- Folds a small mechanical bird down into its box, and lets it rise again.
- Datum: the pivot of a flat lever, with z from the lever's underside. The lever swings 12° clockwise to fold the bird.
- The finger stands in a brass collet on the lever at (-13, 17.5), bore 1.25 mm and 4 mm high, and is soldered in.
- It pushes a paddle toward +x. With the bird up, the paddle's face is at x -11.6, from y 23 to 27.7 and from z 7.9 to 14.4. The paddle turns about an axis parallel to y, at x -10.4 and z 9.85.
- Between collet and paddle stands a fixed cheek, from y 21.4 to 23 and out to x -8.9. Its top is at z 11.35, and the finger must pass over it.
- Fold wanted: about 74°. With the bird up, the finger must stand clear of the paddle.
- If someone holds the bird, the lever can push with about 4 N.
- The exact fold is set on each box by hand.
- Quantity: 200 a year.

Since each box is set by hand, a wire that can be bent a little is better than a rigid bracket. I use 1.2 mm spring steel wire, which fills the collet.

It rises to 12.55 mm and turns toward +y, with a reach of 7.5 mm, so its tip lies at y 25 and overlaps the paddle by 2 mm. That height is 2.7 mm above the paddle's axis. The lever's 12° move the tip 5.5 mm sideways, and this turns the paddle by about 74°. A higher finger would fold the bird less, and a lower one has little room: the wire passes 0.6 mm above the cheek.

With the bird up, 0.8 mm stays free between wire and paddle, so the bird rests on its own stop.

If the bird is held, 4 N act 8.5 mm above the collet. That is 34 N mm, or about 200 MPa in the wire and 250 with the twist from its reach, so it springs back. The corner has a radius of 1.8 mm, one and a half times the wire. One bend makes the whole part.

The part in CadQuery (millimetres):

```python
"""Lift finger. The origin is its foot, at the lever's underside; its reach is drawn along +x, and points toward the lever's +y."""

import cadquery as cq

SHAKE = 0.05
WALL_Z = 15
BASE_PLATE_T, DECK_T, PILLAR_H = 1.6, 1.6, 13.6
FLOOR = WALL_Z + BASE_PLATE_T
DECK_Z = FLOOR + PILLAR_H
DECK = DECK_Z + DECK_T
LEVER_T = 1
SEAT_L = 1.3
LEVER_Z = DECK + SHAKE + SEAT_L - LEVER_T
FINGER_D = 1.2
FINGER_BEND = 1.8
LIFT_FINGER_AT, LIFT_FINGER_Z, LIFT_FINGER_TIP = (-16, -12.5), 44.7, -5


def upright(d, height, reach, bend):
    """A wire that rises from its hole and turns along +x."""
    path = (
        cq.Workplane("XZ")
        .moveTo(0, 0)
        .lineTo(0, height - bend)
        .tangentArcPoint((bend, height), relative=False)
        .lineTo(reach, height)
    )
    return cq.Workplane("XY").circle(d / 2).sweep(path)


result = upright(FINGER_D, LIFT_FINGER_Z - LEVER_Z, LIFT_FINGER_TIP - LIFT_FINGER_AT[1], FINGER_BEND)
```
